A soldering head hangs from a robot's tool face on your part. z = 0 is that face, and the head is below.

Tool face: Ø40 spigot, 2 mm high, inside a Ø60 rim; four M5 threads and a 5 mm pin hole at (15.75, 0), all on a 31.5 mm circle, the threads at 45°.

Head: an upright whose flat top, x −32 to 17 and y 16 to 32, lies at z −8, with a 5 mm pin hole at (−12, 24). Its side at y 16 has M4 threads at x 0 and −27.5, z −14.5.

The head is built on the bench and must come off and return without new aiming, while your part stays on the arm. It weighs up to 2 kg. Fast moves push it sideways with 95 N at 100 mm below the face. Corners that stick out would meet the forearm when the wrist bends back. 300 a year.

Since the head comes off alone, its screws must be reachable with the plate in place. They cannot come from above, where the tool face is. So two lugs hang down beside the upright, and M4 screws pass through them from the open side.

I mill the part from 6061-T6 plate in three set-ups. It is 60 × 70 mm with 7 mm chamfers at the corners. Even so, a corner turned toward the forearm meets it before the wrist reaches its full bend of 120°, so the controller must hold the bend within 112° while a corner points there. The plate is 8 mm thick under the tool face, and a rim 1.8 mm high surrounds the 2 mm spigot, so it seats on the face alone. The M5 heads are sunk 5.2 mm.

Each lug is 9 mm wide, 8 thick and 13 high. At its root the side load gives 95 × 92 / 2 = 4,400 N mm, and 4,400 / (9 × 8² / 6) = 46 MPa. Across the screw hole only 4.5 mm of the width is left: there it is at most 95 × 85.5 / 2 = 4,060 N mm, and 4,060 / (4.5 × 8² / 6) = 85 MPa, under a third of the alloy's yield of 276 MPa. Blind 5 mm holes above and below shut the pins in.

The part in CadQuery (millimetres):

```python
"""Adapter plate."""

import cadquery as cq

PIN_ROOM = 0.3  # locating pins are shut in between two blind holes
CLEAR = {2.5: 2.9, 3: 3.4, 4: 4.5, 5: 5.5, 6: 6.6, 10: 11}
COUNTERBORE = {3: 6, 4: 8, 5: 9.5, 6: 11}

FLANGE_SPIGOT = 40
FLANGE_CIRCLE = 31.5
FLANGE_PIN = 5
SPIGOT_HIGH = 2
PIN_LONG = 12
PIN_HOLE = PIN_LONG / 2 + PIN_ROOM
ADAPTER, ADAPTER_UNDER, ADAPTER_TOP = (-32, 28, -32, 38, 7), -8, SPIGOT_HIGH - 0.2  # it seats on the flange's face alone
UPRIGHT = (-32, 17, 16, 32)
LUGS, LUG_WIDE, LUG_THICK, LUG_LOW, HEAD_PIN = (0, -27.5), 9, 8, -21, (-12, 24)

x0, x1, y0, y1, corner = ADAPTER
under = cq.Workplane("XY", origin=(0, 0, ADAPTER_UNDER))

plate = (
    cq.Workplane("XY", origin=(x0, y0, ADAPTER_UNDER))
    .box(x1 - x0, y1 - y0, ADAPTER_TOP - ADAPTER_UNDER, centered=False)
    .edges("|Z")
    .chamfer(corner)
    .cut(cq.Workplane("XY").circle(FLANGE_SPIGOT / 2).extrude(ADAPTER_TOP))
    .faces("<Z")
    .workplane(origin=(0, 0, ADAPTER_UNDER))
    .polarArray(FLANGE_CIRCLE / 2, 45, 360, 4)
    .cboreHole(CLEAR[5], COUNTERBORE[5], 5.2)
)

flange_pin = cq.Workplane("XY").center(FLANGE_CIRCLE / 2, 0).circle(FLANGE_PIN / 2).extrude(-PIN_HOLE)
head_pin = under.center(*HEAD_PIN).circle(FLANGE_PIN / 2).extrude(PIN_HOLE)

lugs = (
    under.pushPoints([(x, UPRIGHT[2] - LUG_THICK / 2) for x in LUGS])
    .rect(LUG_WIDE, LUG_THICK)
    .extrude(LUG_LOW - ADAPTER_UNDER)
)
upright_screws = (
    cq.Workplane("XZ", origin=(0, UPRIGHT[2], (ADAPTER_UNDER + LUG_LOW) / 2))
    .pushPoints([(x, 0) for x in LUGS])
    .circle(CLEAR[4] / 2)
    .extrude(LUG_THICK)
)

result = plate.cut(flange_pin).cut(head_pin).union(lugs).cut(upright_screws)
```
